Background: a rubber track is tensioned by a square tube that slides out of the track beam and carries the front idler. A screw beside the tube pushes it, and this part receives the screw.
- It is welded on top of the sliding tube, which is of unpainted stainless steel 304, 63.5 mm square with 3 mm walls and 5 mm corners.
- The screw's axis runs along the tube, 25.5 mm above its top face and central.
- The M16 screw ends in a flat face 13 mm across, with an 8 mm pilot in front. The pilot passes through this part and takes a clip behind it, so that the screw can also pull.
- With the robot reversing at peak torque, both belt runs load the idler: take 4 kN along the screw.
- Keep within 55 mm above the tube; the belt runs over it.
- Mud, water; 80 a year.

Four kilonewtons on the middle of a 3 mm tube wall would bend it in. The lug therefore spans the tube: it is 61.5 mm wide and reaches over both side walls, which take the load in their own plane.

The screw acts 25.5 mm above the foot, a tipping moment of 102 Nm. I make the lug 31.75 mm long, so the welds at its front and rear edges see about 3.2 kN, spread over 61.5 mm. Its height is 41.3 mm, which leaves metal above the hole and stays inside the limit.

The hole is 10 mm. The 8 mm pilot passes with play for weld distortion, and the screw's end still bears on a ring from 10 to 13 mm across: 4,000 / 54 mm² = 74 MPa. That suits S235. The block is sawn from flat bar and drilled once. Its welds join S235 to stainless steel, so they need 309L filler; plain steel wire would leave them brittle. The lug and its welds are then painted, and the tube stays bare where it slides in the beam.

The part in CadQuery (millimetres):

```python
"""Nose lug. The origin lies on the screw's axis, in the face that the screw pushes.
y points up, with the tube's top face at y = -25.5; z runs along the tube, away from the screw."""

import cadquery as cq

STRIP = 3.04
BEAM_Z = 178
BEAM_IN = 64.5
BEAM_TOP = BEAM_Z + BEAM_IN / 2 + STRIP
NOSE = 63.5
LUG_L = 31.75
LUG_H = 41.275
SCREW_Z = BEAM_TOP + 22
LUG_BORE = 10

foot = BEAM_Z + NOSE / 2 - SCREW_Z

result = (
    cq.Workplane("XY")
    .moveTo(0, foot + LUG_H / 2)
    .rect(NOSE - 2, LUG_H)
    .moveTo(0, 0)
    .circle(LUG_BORE / 2)
    .extrude(LUG_L)
)
```
